This base insulates the lower half of a three-pole, 30 A, 600 V switch, in which an 18 mm shaft rocks 25 degrees each way and each 72 x 10 mm blade breaks an arc at both ends. From the shaft's axis, the insulated pan is 40.2 mm below; the poles are 45 mm apart, with 14 mm wide contacts on M5 screws 57 mm toward the line, 24 down, and 60.5 toward the fuses, on 13.5 mm wide clips seated 25.2 down, and arc chutes with 1.5 mm cheeks, 23 over both, stand 25 to 42 out each way. A hood, located by keys 8 mm long and 3 deep that stand 25 toward the line, closes the upper half, four M5 screws clamp both 76 mm each side, 40 toward the fuses and 52 toward the line, the leads need 8 mm gaps in a line end closed to fingers, and terminals of different poles need 50.8 mm over surfaces; 3,000 a year, indoors.

Arcs, live terminals and a turning shaft have to share one insulator. Phenolic stands the heat, and compression moulding forms every seat at once. Walls are 3 to 5 mm thick, with 1 degree of draft; the collars round the nuts thin to 2.3 mm at the hexagons' corners.

The base splits from the hood at the rotor's axis, so the 18.3 mm bearing seats are open half-rounds and the rotor drops in. The deck lies 24 mm below the axis; the blade tips swing down about 20.

Four barriers part the poles and carry the shaft. They run on 11 mm past the deck at each end, which adds 22 mm to the surface path round them.

Ribs aim the contacts at the blades, sunk seats stop the clips turning, and flared grooves locate the chutes. Pockets under the deck hold the nuts, and 11.2 mm legs keep these off the pan.

Slots in the end wall, 8 mm wide at the deck, pass the leads and keep fingers out.

The part in build123d (millimetres):

```python
"""Switch base. A wall shuts the line end against fingers; the slots that pass the leads also vent the poles, each by itself.
The part's z = 0 is the deck's underside; the shaft's axis runs along x at y = 0, z = 29, and y points toward the line."""

from math import cos, radians, sin, tan
from build123d import *

BACK = 39.5  # height of the back of the whole switch, from which the pan and the deck are placed
PITCH = 45
POLES = [-PITCH, 0, PITCH]
PAN_Z = BACK + 35
LINER_T = 0.8
DRAFT, RIB, SEAT_DEPTH, GROOVE = 1, 5, 1.2, 2
BASE_W, BOSS_X, BOSS_D = 3 * PITCH + RIB, 76, 15
DECK_Z, CHAMBER = BACK + 52, 24  # the chambers reach this far below and above the rotor
BASE_LEG = DECK_Z - RIB - PAN_Z - LINER_T
ROTOR = Vector(0, 60.5, DECK_Z + CHAMBER)  # the shaft's axis in the whole switch; leaves 51 beyond the wire terminals at the fuses' far end, to bend 6 AWG in
BASE_Y, BOSS_Y, ROOF = (-76, 73), (-40, 52), 4
FIN = 11  # the barriers run on past the decks, for 50.8 over surfaces between the poles' terminals
KEY, KEY_Y, LEAD_SLOT, NUT_SEAT = (8, 3), 25, 8, (14, 3)  # the slots take the sleeved barrels of ring terminals DIN 46234 5-10
ROTOR_D = 18
CONTACT_Y = 48
CONTACT_W = 14
CONTACT_TAIL = 10
CONTACT_RIB = (3, 4)
LINE_SCREW_Y = 57
GRID_T = 1.5
GRID_W = 20
GRID_Y = (25, 42)
CLIP_GAP = 101.6
STOPS = 129
CLIP_W = 13.5
STOP_Y = -53.5
FUSE_Y = ROTOR.Y + STOP_Y - STOPS / 2
CLIP_Y = [FUSE_Y + side * (CLIP_GAP + CLIP_W) / 2 for side in (1, -1)]
M5 = 5.5
UP = (Align.CENTER, Align.CENTER, Align.MIN)
DOWN = (Align.CENTER, Align.CENTER, Align.MAX)


def polar(r, angle):
    return Vector(r * cos(radians(angle)), r * sin(radians(angle)))


def turned(*profile):
    """A round piece from its (radius, height) corners."""
    with BuildPart() as p:
        with BuildSketch(Plane.XZ):
            Polygon(*profile, align=None)
        revolve(axis=Axis.Z)
    return p.part


def drafted(width, length, x, y, z, height, mode=Mode.ADD, draft=DRAFT):
    """Adds or cuts a block that narrows as it rises from z, or as it hangs from it."""
    foot = Face.make_rect(width, length, Plane((x, y, z), (1, 0, 0), (0, 0, height)))
    extrude(foot, abs(height), taper=draft, mode=mode)


def bosses(places, *heights):
    """Adds screw bosses that rise and hang from the parting, drafted outside and in."""
    with Locations(*places):
        for height in heights:
            lean = abs(height) * tan(radians(DRAFT))
            add(turned((0, 0), (BOSS_D / 2, 0), (BOSS_D / 2 - lean, height), (0, height)))
            add(turned((0, 0), (M5 / 2, 0), (M5 / 2 + lean, height), (0, height)), mode=Mode.SUBTRACT)


GRID_L, GRID_MID = GRID_Y[1] - GRID_Y[0], sum(GRID_Y) / 2


def pole_base(ends, barrier, boss_ys, boss_h):
    """A deck, z = 0 to RIB, on hollow legs, with a barrier at each side of each pole."""
    middle, length = sum(ends) / 2, ends[1] - ends[0]
    with BuildPart() as p:
        for height in (RIB, -BASE_LEG):
            drafted(3 * PITCH, length, 0, middle, 0, height)
        drafted(BASE_W, length - 2 * RIB, 0, middle, -BASE_LEG, BASE_LEG, Mode.SUBTRACT)
        for x in (-1.5, -0.5, 0.5, 1.5):
            for height in (RIB + barrier, -BASE_LEG):
                drafted(RIB, length + 2 * FIN, x * PITCH, middle, 0, height)
        bosses([(x, y) for x in (-BOSS_X, BOSS_X) for y in boss_ys], boss_h, -BASE_LEG)
    return p.part


def screw_seats(y):
    """Adds a screw hole in each pole, and under the deck a collar that keeps the nut from turning; a dab of cement keeps it from dropping."""
    d, deep = NUT_SEAT
    with Locations(*[(x, y) for x in POLES]):
        Cylinder(d / 2, deep, align=DOWN)
        add(Solid.extrude(Face(Wire.make_polygon([polar(4.7, a) for a in range(0, 360, 60)])), (0, 0, -deep)), mode=Mode.SUBTRACT)
        Cylinder(M5 / 2, RIB, align=UP, mode=Mode.SUBTRACT)


def clip_seats(y):
    """Cuts a sunk seat in each pole, which keeps a fuse clip from turning."""
    screw_seats(y)
    with Locations(*[(x, y, RIB) for x in POLES]):
        Box(25, CLIP_W + 0.4, 2 * SEAT_DEPTH, mode=Mode.SUBTRACT)


def contact_ribs(y0, y1):
    """Adds a rib at each side of each contact's foot, which aims it at the blade."""
    width, high = CONTACT_RIB
    for x in POLES:
        for side in (-1, 1):
            drafted(width, y1 - y0, x + side * (CONTACT_W + 0.15 + width) / 2, (y0 + y1) / 2, RIB, high)


def grid_grooves(z, deep):
    """Cuts the grooves, with flared mouths, that hold the cheeks of the arc chutes."""
    for x in POLES:
        for i, j in ((1, 1), (1, -1), (-1, 1), (-1, -1)):
            drafted(GRID_T + 1.6, GRID_L + 1.6, x + i * (GRID_W + GRID_T) / 2, j * GRID_MID, z, deep, Mode.SUBTRACT, draft=20)


clip, wall, top = CLIP_Y[0] - ROTOR.Y, BASE_Y[1] - ROOF / 2 - 0.5, RIB + CHAMBER
with BuildPart() as p:
    add(pole_base(BASE_Y, CHAMBER, BOSS_Y, top))
    clip_seats(clip)
    screw_seats(LINE_SCREW_Y)
    contact_ribs(CONTACT_Y, LINE_SCREW_Y + CONTACT_TAIL)
    contact_ribs(clip + CLIP_W / 2 + 0.5, -CONTACT_Y)
    contact_ribs(clip - CONTACT_TAIL - 0.5, clip - CLIP_W / 2 - 0.5)
    grid_grooves(RIB, -GROOVE)
    drafted(3 * PITCH, ROOF, 0, wall, RIB, CHAMBER)
    for x in POLES:
        drafted(LEAD_SLOT + 2 * CHAMBER * tan(radians(DRAFT)), 2 * ROOF, x, wall, top, -CHAMBER, Mode.SUBTRACT)
    drafted(BASE_W + 9, KEY[0] + 0.1, 0, KEY_Y, top, -KEY[1] - 0.2, Mode.SUBTRACT, draft=10)
    with Locations((0, 0, top)):
        Cylinder(ROTOR_D / 2 + 0.15, BASE_W, rotation=(0, 90, 0), mode=Mode.SUBTRACT)

result = p.part
```
